- Last piece of a robot arm, between the wrist's gear and the customer's tool. Two a robot, 400 a year.
- Datum: face of the gear's output, z = 0, outward positive.
- Tool side, at z = 10: face 80 mm across, six M6 with 6 mm of usable thread on a 63 mm circle, and two 6 mm pin holes on that circle, midway between threads.
- Gear side: a 60 mm ring to centre on, which starts 2 mm below z = 0, under a disc 59.9 mm across; six M3 on a 53 mm circle; a 3 mm pin. A plastic bush, 21 mm across, stands up to z = 3.
- The arm's fixed rim starts at z = -5.
- The joint's zero is found with a gauge that has two 3 mm pins: one goes into this piece's rim, the other into the arm's side at z = -30.
- Hoses and wires pass through the middle and need 13 mm.
- The gear has to be greased through this piece: its two ways open at z = 0, on a 40 mm circle, opposite each other.
- Peak torque 29 N m; 5 kg tool load.

Only 10 mm lies between gear and tool, and the M6 threads can be just 7 mm deep. That is enough in steel but short for aluminium, so the flange is turned from C45 bar and nickel-plated against rust.

A 60 mm recess, 4 mm deep, centres it on the gear's ring. The M3 screws are sunk 4 mm, so their heads stay below the tool's face. Six of them pass 6 × 3.5 kN × 0.15 × 26.5 mm / 1.4 = 60 N m, twice the peak.

The gear's screws are turned 15° from the tool's threads, which keeps them clear of threads and pin holes and leaves at least 2.8 mm of metal on either side. Two M4 ways run in from the rim to the grease holes, one as inlet and one as vent. The bore is 13 mm and widens to 22 mm over the bush. A reamed hole in the rim takes the zero gauge.

CAD program (CadQuery, mm):

```python
"""Tool flange."""

import math
import cadquery as cq

HAND_LENGTH = 145
LEAD_IN = 0.5
PILOT = 2
ZERO_HOLE = 3
ZERO_DEPTH = 3

# The wrist's actuator
GEAR_FACE = 23
BORE = 16
OUTPUT_D, OUTPUT_CIRCLE, OUTPUT_SCREWS = 60, 53, 6
OUTPUT_CLEARANCE, OUTPUT_COUNTERBORE, OUTPUT_SUNK = 3.4, 6.5, 4
OUTPUT_PIN = 3
GREASE_CIRCLE = 40

BUSH_HEIGHT = 5
CARRIER = 2
OUTPUT_PILOT = CARRIER + PILOT
OUTPUT_SCREW_ANGLE, OUTPUT_PIN_ANGLE, GREASE_ANGLE = 15, 168, 90
GREASE_SCREW = 4
GREASE_DRILL = 3.3
GREASE_HOLE = 3
GREASE_Z = 3
VENT_PLUG = 5
ROLL_SEAT = 110  # x of the face that the roll actuator lies on

FLANGE_D, FLANGE_STEP, FLANGE_HUB, FLANGE_BORE = 80, 11, 70, 13
FLANGE_CIRCLE, FLANGE_THREAD, FLANGE_DEPTH, FLANGE_PIN = 63, 6, 6, 6
FLANGE_TURN = 60  # of the gear's screws and grease ways, which pass between the tool's holes
FLANGE_THICKNESS = HAND_LENGTH - ROLL_SEAT - GEAR_FACE - CARRIER


def polar(radius, angle):
    return radius * math.cos(math.radians(angle)), radius * math.sin(math.radians(angle))


def radial_face(radius, angle, z):
    """A face that looks away from the z axis."""
    return cq.Workplane(cq.Plane((*polar(radius, angle), z), xDir=(0, 0, 1), normal=(*polar(1, angle), 0)))


def blind_hole(d, depth, drill, way, point=140):
    """A threaded or reamed hole down from the origin, with its drill's way and tip."""
    tip = way + drill / 2 / math.tan(math.radians(point / 2))
    return (
        cq.Workplane("XZ")
        .polyline([(0, 0), (d / 2, 0), (d / 2, -depth), (drill / 2, -depth), (drill / 2, -way), (0, -tip)])
        .close()
        .revolve(360, (0, 0), (0, 1))
        .val()
    )


def sunk(face, tool):
    """The tool at each point of a face."""
    return face.eachpoint(lambda place: tool.moved(place), True)


top, step, over_bush = FLANGE_THICKNESS, FLANGE_THICKNESS - FLANGE_STEP, BUSH_HEIGHT - CARRIER + 0.5
bore_r, flange_r, hub_r = FLANGE_BORE / 2, FLANGE_D / 2, FLANGE_HUB / 2
output_r, bush_r = OUTPUT_D / 2, BORE / 2 + 3

flange = (
    cq.Workplane("XZ")
    .polyline([
        (bore_r, top - 1), (bore_r + 1, top),
        (flange_r - 1, top), (flange_r, top - 1),
        (flange_r, step + LEAD_IN), (flange_r - LEAD_IN, step),
        (hub_r, step),
        (hub_r, -OUTPUT_PILOT + LEAD_IN), (hub_r - LEAD_IN, -OUTPUT_PILOT),
        (output_r + LEAD_IN, -OUTPUT_PILOT), (output_r, -OUTPUT_PILOT + LEAD_IN),
        (output_r, 0),
        (bush_r + LEAD_IN, 0), (bush_r, LEAD_IN),
        (bush_r, over_bush),
        (bore_r + LEAD_IN, over_bush), (bore_r, over_bush + LEAD_IN),
    ])
    .close()
    .revolve(360, (0, 0), (0, 1))
)

face = cq.Workplane("XY", origin=(0, 0, FLANGE_THICKNESS))

# Screw, pin and grease holes of the actuator's output
flange = (
    flange.copyWorkplane(face)
    .polarArray(OUTPUT_CIRCLE / 2, OUTPUT_SCREW_ANGLE + FLANGE_TURN, 360, OUTPUT_SCREWS)
    .cboreHole(OUTPUT_CLEARANCE, OUTPUT_COUNTERBORE, OUTPUT_SUNK)
    .copyWorkplane(face)
    .pushPoints([polar(OUTPUT_CIRCLE / 2, OUTPUT_PIN_ANGLE + FLANGE_TURN)])
    .hole(OUTPUT_PIN, FLANGE_THICKNESS)
)
flange = flange.cut(
    cq.Workplane("XY")
    .polarArray(GREASE_CIRCLE / 2, GREASE_ANGLE + FLANGE_TURN, 360, 2)
    .circle(GREASE_HOLE / 2)
    .extrude(GREASE_Z)
)

# Inlet and vent, drilled until they have crossed the grease holes
grease_way = flange_r - (GREASE_CIRCLE / 2 - 0.8)
for side, depth in ((1, 9.5), (-1, VENT_PLUG + 1.5)):
    flange = flange.cut(sunk(
        radial_face(flange_r, side * GREASE_ANGLE + FLANGE_TURN, GREASE_Z),
        blind_hole(GREASE_SCREW, depth, GREASE_DRILL, grease_way, point=118),
    ))

# Tool threads and pin holes
flange = flange.cut(sunk(
    face.polarArray(FLANGE_CIRCLE / 2, 0, 360, 6),
    blind_hole(FLANGE_THREAD, FLANGE_DEPTH + 1, FLANGE_THREAD - 1, FLANGE_DEPTH + 2.7),
))
flange = flange.cut(sunk(
    face.polarArray(FLANGE_CIRCLE / 2, 90, 360, 2),
    blind_hole(FLANGE_PIN, FLANGE_DEPTH, FLANGE_PIN - 0.2, FLANGE_DEPTH + 1),
))

# Zero hole
flange = flange.cut(
    radial_face(flange_r + 0.5, 180, FLANGE_THICKNESS - FLANGE_STEP / 2)
    .circle(ZERO_HOLE / 2)
    .extrude(-ZERO_DEPTH)
)

result = flange
```
